Design the finger of an electric gripper that presses on workpieces with 60 N anywhere up to its tip, through a 1.5 mm rubber pad bonded to its face; the pad's middle must be 19 mm above the seat. It stands on a jaw plate whose pedestal runs 14 mm back from that face and at least 6.75 mm to each side of the middle plane, with an M3 thread 7.5 mm behind the face and two 2.5 mm dowels, 3.5 mm behind the face and 3.8 mm to either side, that stand 4 mm proud. Users swap it at the robot with a hex key from above, indoors, and the yearly need is 1,000.

A thin blade gives the pad its area, and a boss behind it carries the load down to the seat. The blade is 23.5 mm wide, 38 mm high and 3 mm thick, with its top corners rounded to 8 mm.

The boss slopes at 30° and meets the blade's back 15.4 mm up. With 60 N at the tip, the blade bends there at 60 x 22.7 / 35 = 39 MPa and gives about 0.06 mm. That is well within 6061, so I mill it from flat bar. A 1 mm radius eases the joint between boss and blade.

One M3 screw goes down a 6 mm recess in the boss and clamps 6 mm of metal. A tip load tries to lift it with 60 x 38 / 6.5 = 350 N, which an M3 screw holds easily. The dowel holes have 0.015 mm of play, so a new finger comes up parallel to the other.

The part in CadQuery (millimetres):

```python
"""Finger. A blade with a sloping boss behind it."""

import math
import cadquery as cq

CLEAR = {2: 2.4, 2.5: 3, 3: 3.4, 6: 6.6}
LEAD_IN = 0.3
CLOSE_PLAY = 0.015  # the loose end of the dowels that set the pads parallel
DOWEL_ROOM = 1  # depth beyond a dowel's end
BLADE_W, BLADE_H, BLADE_T, BLADE_R = 23.5, 38, 3, 8
BOSS_L, BOSS_W, BOSS_H, BOSS_SLOPE = 14, 13.5, 9, 30
FINGER_EDGE_R, ROOT_R = 0.8, 1
FINGER_SCREW_X, FINGER_RECESS_D = 7.5, 6
FINGER_SEAT = 6
FINGER_DOWELS, FINGER_DOWEL_D, FINGER_DOWEL_L = [(3.5, -3.8), (3.5, 3.8)], 2.5, 8


def bored(body, points, d, depth, lead_in=LEAD_IN):
    """Seats with a lead-in, from below."""
    return (
        body.faces("<Z")
        .workplane(origin=(0, 0, 0))
        .pushPoints(points)
        .cskHole(d, d + 2 * lead_in, 90, depth)
    )


def blade():
    """The blade, standing on its lower edge."""
    return (
        cq.Workplane("YZ")
        .rect(BLADE_W, BLADE_H, centered=(True, False))
        .extrude(BLADE_T)
        .edges("|X and >Z")
        .fillet(BLADE_R)
        .faces(">X")
        .edges("not <Z")
        .fillet(FINGER_EDGE_R)
    )


boss_top = BOSS_H + BOSS_L * math.tan(math.radians(BOSS_SLOPE))
boss = (
    cq.Workplane("XZ")
    .polyline([(0, 0), (BOSS_L, 0), (BOSS_L, BOSS_H), (0, boss_top)])
    .close()
    .extrude(BOSS_W / 2, both=True)
    .edges(cq.selectors.BoxSelector((1, -BOSS_W, 1), (BOSS_L + 1, BOSS_W, boss_top)))
    .fillet(FINGER_EDGE_R)
)

finger = (
    blade()
    .union(boss)
    .edges(
        cq.selectors.BoxSelector(
            (BLADE_T - 0.01, -BOSS_W / 2 - 0.1, 1),
            (BLADE_T + 0.01, BOSS_W / 2 + 0.1, BLADE_H - BLADE_R),
        )
    )
    .fillet(ROOT_R)
)
finger = (
    finger.copyWorkplane(cq.Workplane("XY", origin=(0, 0, BLADE_H)))
    .pushPoints([(FINGER_SCREW_X, 0)])
    .cboreHole(CLEAR[3], FINGER_RECESS_D, BLADE_H - FINGER_SEAT)
)
finger = bored(finger, FINGER_DOWELS, FINGER_DOWEL_D + CLOSE_PLAY, FINGER_DOWEL_L / 2 + DOWEL_ROOM)

result = finger
```
